At the wrist end of a robot's hollow drive shaft, this part is welded to a steel tube (20 mm outside, 16 mm inside) and carries the bevel gear. With the tube's end as z = 0, two ball bearings of 20 mm bore sit from z = 33 to 47, and the gear's 20 mm bore follows directly, driven by a 5 × 3 × 10 mm key centred at z = 54, on which an M4 set screw in the gear's hub presses at z = 56. Inside runs a separate 10 mm shaft in a needle bearing, 14 mm outside and 10 mm long, which ends flush with the part at z = 60. Peak torque is 1.6 N m at 3,000 rpm, the housing behind the bearings has a 25 mm bore, and 200 are required a year.

Torque is tiny: the key sees 1.6/0.010 = 160 N. Roundness and a sound weld decide instead, so the piece is turned from S355 and welded, the shaft is straightened, and the journals are ground last, between centres, so that they run true.

A spigot of 12 mm enters the tube and centres it. Behind the bearings stands a collar of 23.5 mm, a firm shoulder for the inner ring that still clears the 25 mm housing. The bearing journal is 0.012 mm over 20 mm, for a tight fit, and the gear's seat is 0.02 mm under, so that the gear slides on.

The bore is 12 mm, 1 mm clear of the inner shaft, and opens to 14 mm over the last 10 mm for the needle bearing. The thinnest place is the lip between the key seat's tip and the part's end, 60 − 59 = 1 mm, which carries no torque. Between the key seat and that bore 8.2 − 7 = 1.2 mm are left. The key's 160 N push sideways there, but the set screw presses straight down: tightened to 1 N m, with about 1/(0.2 × 0.004) = 1,250 N. The screw stands 3 mm from the key's end, so about 6 mm of the key's length bear evenly. The floor under them is 5 mm wide and held at both sides, where the round bore leaves it 8.2 − √(7² − 2.5²) = 1.66 mm thick. That gives (1,250 × 5/12)/(6 × 1.66²/6) = 189 MPa at the sides and (1,250 × 5/24)/(6 × 1.2²/6) = 181 MPa in the middle, below the 355 MPa at which S355 yields. At 2 N m, which an M4 set screw readily takes, it would be 378 MPa, and the floor would yield toward the needle bearing. So the screw is tightened with a torque driver, to 1 N m and no more, and thread locker secures it.

CAD program (build123d, mm):

```python
"""Front stub."""

from collections import namedtuple
from build123d import *

FORE_L = 800  # axis 3 to the wrist centre, along axis 4
LEAD_IN = 0.5  # chamfer on seats, spigots and shaft ends
PLAY = 0.04  # taken off a spigot or shaft that slips into an H7 bore
TIGHT = 0.012
KEYS = {10: (3, 1.8, 1.4), 14: (5, 3, 2.3), 20: (5, 1.8, 1.4), 22: (6, 3.5, 2.8)}  # by shaft: width, depth in the shaft, depth in the hub; to DIN 6885, except that the shaft of 20 has a smaller key, which spares its wall
KEY_GAP = 0.2  # over a key's back
BEARINGS = {"6000": (10, 26, 8), "6900": (10, 22, 6), "6804": (20, 32, 7), "6806": (30, 42, 7)}


def stepped(start, *steps, inside=False, edge=LEAD_IN):
    """A turned outline (r, z) from start through (diameter, end) steps, with a lead-in on every edge that stands out."""
    points, way = [], -1 if inside else 1
    for k, (d, end) in enumerate(steps):
        falls = [min(edge, way * (d - steps[n][0]) / 2 - 0.2) if 0 <= n < len(steps) else edge for n in (k - 1, k + 1)]
        points += [(d / 2 - way * falls[0], start), (d / 2, start + falls[0])] if falls[0] > 0 else [(d / 2, start)]
        points += [(d / 2, end - falls[1]), (d / 2 - way * falls[1], end)] if falls[1] > 0 else [(d / 2, end)]
        start = end
    return points


def turned(outside, inside=None, rounds=0):
    """The solid between two outlines (r, z) about z; rounds blends the corners of a cast outline."""
    with BuildPart() as piece:
        with BuildSketch(Plane.XZ) as profile:
            Polygon(*outside, *(inside or [(0, outside[0][1]), (0, outside[-1][1])])[::-1], align=None)
            if rounds:
                fillet([v for v in profile.vertices() if v.X > 0.1 and outside[0][1] + 0.1 < v.Y < outside[-1][1] - 0.1], rounds)
        revolve(axis=Axis.Z)
    return piece.part


def key_bar(shaft, length, z, slack=0.0):
    """A round-ended parallel key on +x of a shaft along z."""
    width, sunk, proud = KEYS[shaft]
    with BuildPart() as key:
        with BuildSketch(Plane.YZ.offset(shaft / 2 - sunk)):
            with Locations((0, z)):
                SlotOverall(length - slack, width - slack, rotation=90)
        extrude(amount=sunk + proud - KEY_GAP)
    return key.part


Mitre = namedtuple("Mitre", "name module teeth face bore hub front back fix end")  # the last four are measured from the apex: faces, set screw or pin, end of the hub
BIG_MITRE = Mitre("mitre gear m1.25, 32 teeth, hardened, bore 20 with keyway", 1.25, 32, 8, 20, 30, 15.5, 22.5, 28, 37)
SMALL_MITRE = Mitre("mitre gear m1, 24 teeth, hardened, bore 10", 1, 24, 5, 10, 16, 9.5, 14, 18, 22)
SHAFT_KEY_L = 10
MITRE_KEY_Z = 30
OUTER_D = 20
NECK_X = 600
QUILL_SEAT = FORE_L - NECK_X - BIG_MITRE.end
NEEDLE_OD, NEEDLE_W, STUB_BORE, COLLAR_D, SHAFT_TUBE_ID = 14, 10, 12, 23.5, 16  # HK1010
THRUST_T, SHIM_T = 1, 1
FRONT_STUB_L = 60
STUB_SPIGOT = 12
FRONT_STUB_X = FORE_L - SMALL_MITRE.end - SHIM_T - THRUST_T - FRONT_STUB_L
FRONT_COLLAR = NECK_X + QUILL_SEAT - 2 * BEARINGS["6804"][2] - FRONT_STUB_X
FRONT_KEY_Z = FORE_L - MITRE_KEY_Z - FRONT_STUB_X
FRONT_JOURNALS = (OUTER_D + TIGHT, FRONT_COLLAR + 2 * BEARINGS["6804"][2]), (OUTER_D - 0.02, FRONT_STUB_L)
FRONT_STUB_OUTSIDE = stepped(-STUB_SPIGOT, (SHAFT_TUBE_ID - PLAY, 0), (OUTER_D, FRONT_COLLAR - 6), (COLLAR_D, FRONT_COLLAR), *FRONT_JOURNALS)
FRONT_STUB_INSIDE = stepped(-STUB_SPIGOT, (STUB_BORE, FRONT_STUB_L - NEEDLE_W), (NEEDLE_OD, FRONT_STUB_L), inside=True, edge=0.3)

with BuildPart() as stub:
    add(turned(FRONT_STUB_OUTSIDE, FRONT_STUB_INSIDE))
    add(key_bar(OUTER_D, SHAFT_KEY_L, FRONT_KEY_Z), mode=Mode.SUBTRACT)

result = stub.part
```
